Design the bracket against which a vehicle's sliding battery docks.

- It mounts on the outer side face of a steel frame tube, 40 mm high and 430 mm long. Datum: the middle of that tube's top edge; x along the tube, z up.
- Power connector: centre x 110, z 73. Its body of 60 × 28 passes through; two M5 screws stand 42 mm to each side.
- Two rubber buffers with M5 threads: x ±150, z 31. In a sideways jolt the battery presses 180 N on each.
- An electrical box stands behind. Its underside lies at z −36 and its back wall 7 mm from the tube's face. The bracket supports that edge, about 180 N in a bump.
- A soft seal, 130 × 66 outside and centred on the connector, fills the space between bracket and box.
- Spray can reach it. 300 a year.

Connector, buffers and box edge all refer to one tube face, so one folded plate can hold them in true relation. I laser-cut it from 3 mm S235, which welds to the tube. Bare, it would rust in the spray, so it is painted with the frame after welding.

The left buffer stands on a lug 30 mm wide, 31 mm above the tube. The bending stress there is 180 × 31 / (30 × 3² / 6) = 124 MPa. In 2 mm sheet it would be 279 MPa and the lug would yield.

The connector's side is 136 mm wide, which also takes the right buffer and gives the seal a flat face. Between the two areas the plate is cut down to the tube's top edge. The window is 62 × 30, 1 mm clear of the connector all round, with 5.5 mm screw holes.

The lower edge folds outward into a ledge whose top lies at z −36, right under the box. It reaches 30 mm from the tube's face.

CAD program (build123d, mm):

```python
"""Dock plate. Holds the dock's socket and the drawer's buffers; the electrical box rests on its ledge.
Here z counts from the ground: the tube's top edge lies at z = 177. The tube's outer face is y = 0, and y points to the box."""

import math
from build123d import *

CUT = Mode.SUBTRACT


def sin(degrees):
    return math.sin(math.radians(degrees))


def cos(degrees):
    return math.cos(math.radians(degrees))


def corners(width, height, centre=(0, 0)):
    return [(centre[0] + a * width / 2, centre[1] + b * height / 2) for a, b in ((-1, -1), (1, -1), (1, 1), (-1, 1))]


def outline(points):
    """A sketch through corners (u, v) or (u, v, radius)."""
    if not isinstance(points, list):
        return points
    edges, ends = [], []
    for before, corner, after in zip([points[-1], *points], points, [*points[1:], points[0]]):
        here = Vector(corner[:2])
        if len(corner) < 3 or not corner[2]:
            ends.append((here, here))
            continue
        a, b = (Vector(before[:2]) - here).normalized(), (Vector(after[:2]) - here).normalized()
        half, radius = a.get_angle(b) / 2, corner[2]
        ends.append((here + a * radius * cos(half) / sin(half), here + b * radius * cos(half) / sin(half)))
        edges.append(Edge.make_three_point_arc(ends[-1][0], here + (a + b).normalized() * radius * (1 / sin(half) - 1), ends[-1][1]))
    edges += [Edge.make_line(p[1], q[0]) for p, q in zip(ends, ends[1:] + ends[:1]) if (p[1] - q[0]).length > 1e-6]
    face = Face(Wire.combine(edges, tol=1e-6)[0])
    return face if face.normal_at().Z > 0 else -face


def oblong(width, height, radius=0, centre=(0, 0)):
    return outline([(*p, radius) for p in corners(width, height, centre)])


def disc(diameter, centre=(0, 0)):
    return Face(Wire.make_circle(diameter / 2, Plane((*centre, 0))))


def across(axis, level):
    """The sketch plane square to an axis: (y, z) for "x", (x, z) for "y", (x, y) for "z"; or a plane of its own."""
    return axis.offset(level) if isinstance(axis, Plane) else {"x": Plane.YZ, "y": Plane.XZ, "z": Plane.XY}[axis].offset(-level if axis == "y" else level)


def pad(axis, start, end, sketch, mode=Mode.ADD, taper=0):
    """Extrudes a sketch from one level to another; a taper narrows it on the way."""
    way = across(axis, end).origin - across(axis, start).origin
    face = across(axis, start) * outline(sketch)
    if taper and face.normal_at().dot(way) < 0:
        face = -face
    return extrude(face, amount=way.length, dir=way.normalized(), taper=taper, mode=mode)


def bosses(axis, start, end, diameter, centres=((0, 0),), mode=Mode.ADD):
    return pad(axis, start, end, Sketch([disc(diameter, c) for c in centres]), mode)


def holes(axis, start, end, diameter, centres=((0, 0),)):
    return bosses(axis, start, end, diameter, centres, CUT)


def fold(sheet, a, b, thickness, angle, flange, radius=None):
    """Bends a flange on the edge a to b of a sheet that lies left of that edge, from 0 to its thickness above the plane; a positive angle folds up.
    The flange is a length or an outline (along the edge from b, away from the bend). Gives the flange's plane."""
    radius = radius or thickness
    start, end = sheet.from_local_coords(b), sheet.from_local_coords(a)
    edge = Plane(start, x_dir=end - start, z_dir=sheet.z_dir)
    length = (end - start).length
    hinge = Axis(start + sheet.z_dir * (thickness + radius if angle > 0 else -radius), edge.x_dir * math.copysign(1, angle))
    revolve(edge.location * (Plane.XZ * oblong(length, thickness, 0, (length / 2, thickness / 2))), hinge, abs(angle))
    turn = Axis((0, 0, 0), hinge.direction)
    plane = Plane(hinge.position + (start - hinge.position).rotate(turn, abs(angle)), x_dir=edge.x_dir, z_dir=sheet.z_dir.rotate(turn, abs(angle)))
    pad(plane, 0, thickness, flange if isinstance(flange, list) else [(0, 0), (length, 0), (length, flange), (0, flange)])
    return plane


SIDES = (-1, 1)
TUBE = 40
KEEL_Z = 157
DOCK_PLATE = 3
OVER_KEEL = KEEL_Z + TUBE / 2
DOCK_X = 110
DOCK_Z = 250
DOCK_SCREW = 42
DOCK_BUFFERS = [(s * 150, 208) for s in SIDES]
EBOX_Z = (141, 362)

t, (left, z), right = DOCK_PLATE, DOCK_BUFFERS[0], DOCK_X + 68
low, top = EBOX_Z[0] + t, DOCK_Z + 36
with BuildPart() as plate:
    pad("y", 0, t, [(left - 15, low), (right, low), (right, top, 8), (DOCK_X - 68, top, 8), (DOCK_X - 68, OVER_KEEL, 8), (left + 15, OVER_KEEL, 8), (left + 15, z + 12, 8), (left - 15, z + 12, 8)])
    fold(across("y", t), (left - 15, low), (right, low), t, -90, 24)
    pad("y", 0, t, oblong(62, 30, 3, (DOCK_X, DOCK_Z)), CUT)
    holes("y", 0, t, 5.5, [*((DOCK_X + s * DOCK_SCREW, DOCK_Z) for s in SIDES), *DOCK_BUFFERS])

result = plate.part
```
